Two 6204 ball bearings carry a pinion shaft, and something must keep their inner rings apart. The shaft's journal is 20.01 mm in diameter and runs through both. The bearings are 14 mm wide and sit flush in the ends of a housing 48 mm long, whose bore between them is 41 mm. The inner rings measure 28.6 mm outside; the seals start there and must not be touched.

The part turns with the shaft at up to about 520 rpm. Its hardest moment is assembly, when the second bearing is pressed onto the shaft and the force passes through it: allow 5 kN. The bearings are sealed, so no grease reaches it. 100 a year.

The neighbours set the length: 48 - 2 x 14 = 20 mm. What remains is the fit, the outside and the material.

- **Bore:** 20.1 mm, 0.09 mm over the journal, so that it slides on by hand while the rings are pressed.
- **Outside:** 26 mm. That stays 1.3 mm inside the edge of the inner ring all round, so the sleeve cannot rub on a seal, and it clears the housing by 7.5 mm.
- **Strength:** the end face is 214 mm², so 5 kN presses on it with 23 MPa.

C45 bar takes that easily. The sleeve is turned, bored and parted off, then tumbled to remove burrs that would tilt a bearing ring, and blackened against rust.

The part in CadQuery (millimetres):

```python
"""Bearing sleeve."""

import cadquery as cq

BEARINGS = {6001: (12, 17.1, 28, 8), 6002: (15, 20.4, 32, 9), 6204: (20, 28.6, 47, 14)}  # bore, inner ring, outside, width
CARTRIDGE_L = 48
SLEEVE = (20.1, 26)


def make_ring(bore, outside, width):
    return cq.Workplane("XY").circle(outside / 2).circle(bore / 2).extrude(width)


result = make_ring(*SLEEVE, CARTRIDGE_L - 2 * BEARINGS[6204][3])
```
